- Hangs a warning spot lamp under the sensor head of a driverless truck, so that its tilt can be set.
- Datum: the lamp's tilt axis, which lies across the truck.
- The lamp weighs 260 g. Its stem is 40 mm wide, with an M5 thread in each side on the axis, and its centre of mass is about 36 mm ahead.
- The stem reaches 7 mm above the axis and needs room to swing.
- Ahead of the stem is the lamp's body, 62 mm wide. Its flat back is 11 mm from the axis and, as the lamp is normally aimed, leans 22° toward the column at the top.
- The head's flat floor is 21 mm above the axis. It has two captive M4 nuts on the middle line, 14 and 36 mm behind the axis.
- A sheet-metal column begins 48 mm behind the axis.
- Shocks up to 5 g from floor joints; indoors.
- 400 a year.

Two side screws and a flat ceiling call for a small fork that opens downward. It is bent from 3 mm S235 and zinc plated, 46.3 mm wide outside, which leaves 40.3 ± 0.2 mm between the legs, where the M5 screws clamp the stem at the angle set. At the stem's own width of 40 mm there would be no gap, and a fork bent slightly narrow wouldn't take the lamp. Now even the narrowest leaves 0.1 mm, and the screws draw the legs in. The web is 18 mm above the axis, which leaves the stem 11 mm to swing.

From the web a tongue 28 mm wide runs back under the head's floor and takes both M4 screws on the middle line. Two screws in a row keep the lamp from turning sideways. The tongue ends 3 mm short of the column.

At 5 g the lamp pulls with 13 N, about 50 mm ahead of the first screw. That is 0.65 N m, or 18 MPa across the screw hole. The legs' lower corners are rounded.

CAD program (FreeCAD, mm):

```python
"""Spot bracket, drawn where it sits on the truck: X runs back from the bumper, Y across, Z up from the floor.
The lamp's tilt axis is at x = 139, z = 1862."""

import FreeCAD as App
import Part
from FreeCAD import Vector

HEAD_Z = 1883
SPOT_X = 139
SPOT_Z = 1862
SPOT_Y = 23.15  # outer face of a leg: 40.3 ± 0.2 between the legs, for a stem 40 wide
CLEARANCE = {4: 4.5, 5: 5.5}  # ISO 273, medium

x0, x1, low = SPOT_X - 3, SPOT_X + 9, SPOT_Z - 9


def block(half, top, r):
    """A block across the bracket, up to top, with its two upper edges along X rounded."""
    box = Part.makeBox(x1 - x0 + 10, 2 * half, top - low, Vector(x0 - 10, -half, low))
    edges = [e for e in box.Edges
             if abs(e.CenterOfMass.z - top) < 0.01 and abs(abs(e.CenterOfMass.y) - half) < 0.01]
    return box.makeFillet(r, edges)


# Bent sheet, 3 thick
bracket = block(SPOT_Y, HEAD_Z, 6).cut(block(SPOT_Y - 3, HEAD_Z - 3, 3))

# Outline of the legs, seen from the side
corners = [(x0, HEAD_Z), (x0, HEAD_Z - 8), (x0 - 9, low), (x1, low), (x1, HEAD_Z), (x0, HEAD_Z)]
wire = Part.makePolygon([Vector(x, -SPOT_Y, z) for x, z in corners])
legs = Part.Face(wire).extrude(Vector(0, 2 * SPOT_Y, 0))
tips = [e for e in legs.Edges
        if abs(e.CenterOfMass.z - low) < 0.01 and abs(e.CenterOfMass.y) < 0.01]
bracket = bracket.common(legs.makeFillet(7, tips))

# Tongue under the head
tongue = Part.makeBox(184 - x0, 28, 3, Vector(x0, -14, HEAD_Z - 3))
bracket = bracket.fuse(tongue).removeSplitter()

# Spot bracket screws
holes = [Part.makeCylinder(CLEARANCE[4] / 2, 8, Vector(x, 0, HEAD_Z - 4)) for x in (153, 175)]
# Spot screws, through both legs
holes.append(Part.makeCylinder(CLEARANCE[5] / 2, 2 * SPOT_Y + 2,
                               Vector(SPOT_X, -SPOT_Y - 1, SPOT_Z), Vector(0, 1, 0)))

result = bracket.cut(holes)
Part.show(result)
```
